We need a hood over the left drive wheel of a robot vacuum, 100,000 a year. It houses a swinging wheel arm, anchors its spring and ends its travel.

Places are mm outboard of the centre plane / ahead (+) or behind (-) of the robot's middle / above the floor. Left is as one stands before the robot and looks at its front.
- Chassis floor: height 28.5. Bosses for 2.9 mm screws at 112/+71, 151.8/+8 and 151.8/-32.
- Arm and wheel: 108 to 144 outboard, +61 to -43. The motor's tail, 25 across, pokes inboard at +46/53 and swings down with the arm, 32° about the pivot pin.
- Pivot pin, 4 mm: ends at 149/+52/31 and must not creep out. Its chassis lug is 10 wide.
- Spring, 6 across: at 135 outboard, height 70.5, from +49 to -37, fitted from above. It pulls 14 N.
- Arm's stops: edge rising to 57.5 at 126 to 128/-27 to -34; nose rising to 38 at 126 to 132/+62 to +70.
- Drop switch, 12.8 x 5.8: 126/+68.5/44, lever down, one screw.
- Robot's deck: 75.6.

One moulded box does all the jobs, so the arm's stops, spring and switch keep their places to each other. PC-ABS is tough enough for the arm's knocks.

The walls are 2.6 mm thick with 0.7° of draft, and the roof is 1.8 mm. The top is at 75 mm, 0.6 mm under the deck. Notches for the motor's tail, the nose and the pivot's lug all run down to the open edge, so the mould's core forms them without slides.

The roof has a slot 7.2 mm wide, through which the spring drops in. Its hook enters a 2.2 mm hole in a block at the rear wall, which takes the pull directly.

A rib hangs from the roof to 57.5 mm as the upper stop. The underside of the switch's pocket, at 38 mm, is the lower one, so the nose reaches stop and switch together.

A wall stands about 0.4 mm beyond the pivot pin's end and keeps it in. Three feet 3 mm thick take the screws.

The part in CadQuery (millimetres):

```python
"""Left wheel hood. Outboard is -x, ahead is -y, and z is the height above the floor. The right hood is drawn first, at +x, and mirrored."""

import math
import cadquery as cq

DRAFT = 1
SLIGHT = 0.6
WALL = 3
THIN = 2
BOX_WALL = 2.6
SCREW_HOLE = 3.3
SMALL_PILOT = 1.75
FLOOR_TOP = 28.5
WELL_X0 = 108
WELL_X2 = 144
WELL_Y2 = 43
PIVOT = (-52, 31)
PIVOT_X = 119
PIVOT_L = 30
ARM_X0 = 126.2
HOOK, SPRING_X, SPRING_END, EYE_R, EYE_T, EYE_HOLE, FENDER_TOP = (-49, 70.5), 135, 37, 3.2, 2.4, 2.2, 57.5
HOOD_Y0, HOOD_TOP, STOP_Z, DROP_SWITCH = -62, 75, 38, (126, -68.5, 44.1)
SWITCH_SCREW = (DROP_SWITCH[0] + 2.5, DROP_SWITCH[1] - 5.3)
HOOD_SCREWS = [(112, -71), (151.8, -8), (151.8, 32)]


def drafted(x0, x1, y0, y1, base, to, angle=DRAFT, r=0):
    """The rectangle laid at height base and extruded to the other height, narrowing by the draft angle."""
    sketch = cq.Sketch().rect(x1 - x0, y1 - y0)
    if r:
        sketch = sketch.vertices().fillet(r).reset()
    middle = ((x0 + x1) / 2, (y0 + y1) / 2, base)
    return cq.Workplane("XY", origin=middle).placeSketch(sketch).extrude(to - base, taper=angle)


def pilot(at, d, mouth, floor):
    """A drafted hole with a lead-in chamfer."""
    way = math.copysign(1, floor - mouth)
    end = d / 2 - abs(floor - mouth) * math.tan(math.radians(SLIGHT))
    profile = [(0, mouth), (d / 2 + 0.35, mouth), (d / 2, mouth + 0.35 * way), (end, floor), (0, floor)]
    return cq.Workplane("XZ", origin=(*at, 0)).polyline(profile).close().revolve(360, (0, 0, 0), (0, 1, 0))


def hood_notches():
    """Where the motor's tail, the arm's nose and the outer pivot lug pass through the hood."""
    return [
        drafted(104, 110, -61, -19, FLOOR_TOP, 69),
        drafted(DROP_SWITCH[0] - 9.2, DROP_SWITCH[0] + 9.2, -77.5, HOOD_Y0 + 2, FLOOR_TOP, STOP_Z),
        drafted(142, PIVOT_X + PIVOT_L + 0.4, PIVOT[0] - 6, PIVOT[0] + 6, FLOOR_TOP, PIVOT[1] + 5),
    ]


def anchor_trough():
    """Above the spring's anchor, where its hook rises."""
    return drafted(SPRING_X - 3.6, SPRING_X + 3.6, SPRING_END - 1, SPRING_END + EYE_R + 2, HOOD_TOP, HOOK[1] + EYE_T / 2)


def make_right_wheel_hood():
    x0, x1, y1, (sx, sy, sz) = WELL_X0 - 0.2, WELL_X2 + 0.4, WELL_Y2, DROP_SWITCH
    floor = cq.Workplane("XY", origin=(0, 0, FLOOR_TOP))

    hood = drafted(x0 - BOX_WALL, x1 + BOX_WALL, HOOD_Y0 - BOX_WALL, y1 + BOX_WALL, FLOOR_TOP, HOOD_TOP, 0.7, r=3.5)

    # screw tabs
    tab_x, tab_y = HOOD_SCREWS[0]
    reach = HOOD_Y0 + 3 - tab_y
    hood = hood.union(floor.center(tab_x, tab_y + reach / 2).slot2D(reach + 8.6, 8.6, 90).extrude(WALL))
    for tab_x, tab_y in HOOD_SCREWS[1:]:
        reach = tab_x - (x1 - 3)
        hood = hood.union(floor.center(tab_x - reach / 2, tab_y).slot2D(reach + 8.6, 8.6).extrude(WALL))

    # the drop switch's pocket
    hood = hood.union(drafted(sx - 8.6, sx + 8.6, sy - 5.1, HOOD_Y0 - 1, STOP_Z, sz + 1.5))
    hood = hood.union(cq.Workplane("XY", origin=(*SWITCH_SCREW, STOP_Z)).circle(5 / 2).extrude(sz + 1.5 - STOP_Z, taper=DRAFT))

    # keeps the pivot pin in
    hood = hood.union(drafted(x1, PIVOT_X + PIVOT_L + 2.4, PIVOT[0] - 1.8, PIVOT[0] + 4, FLOOR_TOP, PIVOT[1] + 7))

    hood = hood.cut(drafted(x0, x1, HOOD_Y0, y1, FLOOR_TOP, HOOD_TOP - 1.8, 0.7, r=1.2))
    hood = hood.cut(drafted(sx - 13.2 / 2, sx + 13.2 / 2, sy - 6.2 / 2, sy + 6.2 / 2, sz + 1.5, sz - 5))
    hood = hood.cut(drafted(sx - 12.8 / 2, sx + 12.8 / 2, sy - 4.2 / 2, sy + 4.2 / 2, STOP_Z, sz - 5, 0))
    hood = hood.cut(pilot(SWITCH_SCREW, SMALL_PILOT, sz + 1.5, STOP_Z))
    for notch in hood_notches():
        hood = hood.cut(notch)

    # the arm's upper stop
    hood = hood.union(drafted(ARM_X0 - 0.3, ARM_X0 + THIN, 27, y1, HOOD_TOP - 1, FENDER_TOP))

    # the spring's anchor, with a hole for its hook
    hood = hood.union(drafted(SPRING_X - 5.2, SPRING_X + 5.2, SPRING_END - 0.03, y1 + 1, HOOD_TOP - 1, HOOK[1] - EYE_T / 2, SLIGHT))
    hood = hood.cut(drafted(SPRING_X - 3.6, SPRING_X + 3.6, HOOK[0] - 2 * EYE_R - 1, SPRING_END - 0.03, HOOD_TOP - 1.8, HOOD_TOP, 0))
    hood = hood.cut(anchor_trough())
    hood = hood.cut(cq.Workplane("XY", origin=(SPRING_X, SPRING_END + EYE_R, HOOK[1] - EYE_T / 2)).circle(EYE_HOLE / 2).extrude(EYE_T))

    return hood.cut(floor.pushPoints(HOOD_SCREWS).circle(SCREW_HOLE / 2).extrude(WALL))


result = make_right_wheel_hood().mirror("YZ")
```
